Steam from a kettle's spout must be narrowed to a jet by this plate, and strike the 4 mm hole of a dome whose inner top lies 10.4 mm above the spout's lip, about 6 mm beyond the jet's outlet. The lip, a ring of 12.2 mm radius, is the datum: the plate seals on it metal to metal under 0.63 N, while a moulded holder presses from above through two pips, 11.5 mm to either side of the axis, within a bore of 31 mm. The dome's wall is 16.2 mm inside, is swelled outward by about 21° from 4 to 6.8 mm up, and has no other fixing than this plate; the steam of some 0.7 kW should pass at 1.35 kPa, and the yearly need is 100,000.

The plate is a hat of 304 stainless, 0.4 mm thick, drawn and pierced. Its flat flange, 30 mm across, covers the lip and takes the pips.

From the flange a wall rises inside the dome's. It is drawn straight; once both are in the holder, a segmented punch enters from the open underside and swells the two walls together. That locks the dome on without a weld, and it is why the hat is left hollow below.

The crown, 6 mm up, is dished in the middle to 4 mm, and there sits the hole. Its upper face is then at 4.4 mm, which leaves 10.4 - 4.4 = 6 mm to the dome's hole.

The hole is 4 mm. At 1.35 kPa steam of 0.6 kg/m³ reaches 67 m/s. Through two such holes in series, 0.8 × 12.6 mm² × 0.6 × 67 / √2 gives about 0.29 g/s, or 0.65 kW. The tone has to be tested.

CAD program (CadQuery, mm):

```python
"""Whistle plate."""

from math import atan, atan2, pi, tan
import cadquery as cq

WHISTLE_T, WHISTLE_R, WHISTLE_HOLE = 0.4, 15, 4  # passes the steam of 0.7 kW; at 1.35 kPa the holder lifts as a relief valve
PLATE_TOP, PLATE_DISH, NOZZLE_R, NOZZLE_Z, PLATE_BEND = 6, 5.5, 3, 4, 1.2
DOME_R = 8.5
DOME_WALL = 6.8
DOME_BEND = 1
BEAD_OUT, BEAD_FROM = 1.1, 4  # the dome's wall and the plate's are swelled together, from inside the plate's open hollow
BEAD_SLOPE = BEAD_OUT / (DOME_WALL - BEAD_FROM)

t = WHISTLE_T
hole_d = WHISTLE_HOLE

dish = atan2(PLATE_TOP - NOZZLE_Z, PLATE_DISH - NOZZLE_R)
bead = atan(BEAD_SLOPE)
r, knee = DOME_R - 2 * t, BEAD_FROM + 2 * t * tan(bead / 2)
bead_r = r + BEAD_SLOPE * (PLATE_TOP - knee)

# The underside: a nozzle, a wall that nests in the dome, and the flange that seats on the spout; (x, z, bend radius)
underside = [
    (hole_d / 2, NOZZLE_Z, 0),
    (NOZZLE_R, NOZZLE_Z, PLATE_BEND),
    (PLATE_DISH, PLATE_TOP, PLATE_BEND),
    (bead_r, PLATE_TOP, t),
    (r, knee, DOME_BEND + 2 * t),
    (r, 0, PLATE_BEND),
    (WHISTLE_R, 0, 0),
]

# The upper face, one sheet thickness away, from the rim back to the hole
upper = [
    (WHISTLE_R, t, 0),
    (r + t, t, PLATE_BEND - t),
    (r + t, knee - t * tan(bead / 2), DOME_BEND + t),
    (bead_r + t * tan(pi / 4 + bead / 2), PLATE_TOP + t, 2 * t),
    (PLATE_DISH - t * tan(dish / 2), PLATE_TOP + t, PLATE_BEND + t),
    (NOZZLE_R - t * tan(dish / 2), NOZZLE_Z + t, PLATE_BEND - t),
    (hole_d / 2, NOZZLE_Z + t, 0),
]

corners = underside + upper
points = [(x, z) for x, z, _ in corners]
profile = cq.Sketch().polygon(points + points[:1])
for x, z, bend in corners:
    if bend:
        profile = profile.reset().vertices(cq.NearestToPointSelector((x, z, 0))).fillet(bend)
profile = profile.reset()

# Sheet metal turned about Z
result = cq.Workplane("XZ").placeSketch(profile).revolve(360, (0, 0, 0), (0, 1, 0))
```
